- A block of cooling fins for the air-cooled condenser of a water chiller. Eight blocks, four side by side and two high, fill a coil 378 wide and 406 high.
- Copper tubes run through all the blocks of a layer, across the air stream. There are five rows, 22 apart in the air's direction; in each row the pitch is 25.4, and neighbouring rows are offset by half of that. The pattern must run on unbroken from the lower blocks to the upper ones.
- The tubes are 9.52 when they are slid in, and are then expanded to 9.85.
- The coil gives off about 5 kW, so 625 W a block, from tubes at about 48 °C to air that warms from 25 to 35 °C. The air meets the coil at 2.7 m/s, through a foam filter.
- Our fin press takes fins up to 250 high.
- 12,000 blocks a year.

The press decides the height: the coil's 406 is more than its 250, so each fin is half of that. I make it 203.2, exactly eight tube pitches. The outermost holes then lie 6.35 from the upper or lower edge, a quarter pitch, and the pattern carries on into the next block.

The fins are stamped from 0.15 aluminium, which conducts well and draws easily into collars. Thirty of them make a block 94.5 long. Each has 40 holes of 9.8, which let the tubes slide in with 0.28 to spare. Expansion to 9.85 then presses tube and collar together, and the heat crosses there.

The collars are as high as the pitch of 3.15, so the fins space themselves and the air has gaps of 3.0. In depth the fin is 104: four row pitches and 8 beyond the outer rows.

Both faces of 30 fins give about 1.08 m². At a mean difference of 17.5 K they must pass 625 / (1.08 × 17.5) = 33 W/m²K, which I expect at this air speed; it is to be tested.

The model, in build123d:

```python
"""Fin stack. Half as high as the coil, which is more than the fin press takes"""

import math
from build123d import *

CUT = Mode.SUBTRACT
TUBE_PITCH = 25.4
ROW_PITCH, ROWS, LEVELS = TUBE_PITCH * math.cos(math.radians(30)), 5, 16
COIL_X = 4
COIL_Z = 91
COIL_HALF = 189
FIN_T, FIN_EDGE, FINS, FIN_STACKS = 0.15, 8, 30, 4
FIN_SIZE, FIN_HOLE = ((ROWS - 1) * ROW_PITCH + 2 * FIN_EDGE, LEVELS / 2 * TUBE_PITCH), 9.8  # the tubes slide in with 0.28 of play
FIN_PITCH = 2 * COIL_HALF / (FINS * FIN_STACKS)


def rounds(plane, spots, d, depth, mode=Mode.ADD, taper=0):
    """Bosses, or with CUT holes, at the spots of a plane."""
    with BuildSketch(plane) as circles:
        with Locations(*spots):
            Circle(d / 2)
    extrude(circles.sketch, abs(depth), dir=plane.z_dir * math.copysign(1, depth), taper=taper, mode=mode)


def shifted(point, x=0, y=0, z=0):
    return (point[0] + x, point[1] + y, point[2] + z)


def tube_at(row, k, y=0):
    return (COIL_X + FIN_EDGE + row * ROW_PITCH, y, COIL_Z + (k + 0.75 - row % 2 / 2) * TUBE_PITCH)


FIN_HOLES = [shifted(tube_at(row, k), -COIL_X, 0, -COIL_Z)[::2] for row in range(ROWS) for k in range(LEVELS // 2)]

with BuildPart() as fin:
    Box(*FIN_SIZE, FIN_T, align=Align.MIN)
    rounds(Plane.XY, FIN_HOLES, FIN_HOLE + 2 * FIN_T, FIN_PITCH)
    rounds(Plane.XY, FIN_HOLES, FIN_HOLE, FIN_PITCH, CUT)
with BuildPart() as stack:
    with Locations(*[(0, 0, k * FIN_PITCH) for k in range(FINS)]):
        add(fin.part)

result = stack.part
```
